The outer magnetic path of an AC solenoid coil, to be buried in the coil's resin casing. Lengths run along the coil's axis in mm, from the valve body's end face.

- A 22 mm core assembly passes through on the axis. Its outer wall is magnetic from 4 to 9.5 and from 28.5 outward, and non-magnetic between. When seated, the armature inside it ends at 42.5.
- The path must join the two magnetic parts round the outside of the winding.
- The bobbin is 32.2 long with flanges 34.8 in diameter. Its terminal carrier, 16 wide, leaves on the upper side, and a ledge on it rests on this part's edge 19 above the axis.
- Peak flux is 0.32 mWb, at 50 Hz.
- The casing is 46 wide, tapering to 45, by 44.5 high and 44 long. Resin must cover the part's outer sides by at least 1.
- Yearly need: 40,000.

Alternating flux would drive eddy currents through solid steel, so the yoke is a closed frame wound from eight turns of 0.35 mm electrical strip and bonded with resin. That gives a 2.8 mm wall.

The frame is 42.4 mm wide, 38 mm long and 38 mm high. Its upper and lower sides are open, which lets the bobbin drop in and the terminal carrier come out. The window is 32.4 mm long, 0.2 mm more than the bobbin, and leaves 1 mm beside each flange. Flux returns through both side walls, 2 × 2.8 × 38 = 213 mm², at about 1.5 T.

Placed from 4.5 to 42.5 mm, one end wall surrounds the fixed magnetic part. The other surrounds the outer one, with the seated armature inside it. Each has a 22.5 mm hole for the core assembly.

The metal round each hole would be a shorted turn. A 1.6 mm slit from the hole to the upper edge breaks it in both end walls.

The model, in CadQuery:

```python
"""Yoke: z runs outward from its end nearest the valve body, 4.5 mm from the body's end face; y is up."""

import cadquery as cq

TUBE_D = 22
YOKE_L = 38
YOKE_W = 42.4
YOKE_H = 38
YOKE_T = 2.8
YOKE_R = 1
YOKE_SLIT = 1.6
COIL_BORE = TUBE_D + 0.5
WINDOW_L = YOKE_L - 2 * YOKE_T
UP = (True, True, False)


def yoke_blank():
    """A closed frame, wound from strip."""
    frame = (
        cq.Workplane("XY")
        .box(YOKE_W, YOKE_H, YOKE_L, centered=UP)
        .edges("|Y")
        .fillet(YOKE_R + YOKE_T)
    )
    window = (
        cq.Workplane("XY", origin=(0, 0, YOKE_T))
        .box(YOKE_W - 2 * YOKE_T, YOKE_H, WINDOW_L, centered=UP)
        .edges("|Y")
        .fillet(YOKE_R)
    )
    slit = (  # slits, so that the yoke is no shorted turn
        cq.Workplane("XY", origin=(0, YOKE_H / 2, 0))
        .box(YOKE_SLIT, YOKE_H - COIL_BORE + 2, YOKE_L, centered=UP)
    )
    return frame.cut(window).cut(slit)


bore = cq.Workplane("XY").circle(COIL_BORE / 2).extrude(YOKE_L)

result = yoke_blank().cut(bore)
```
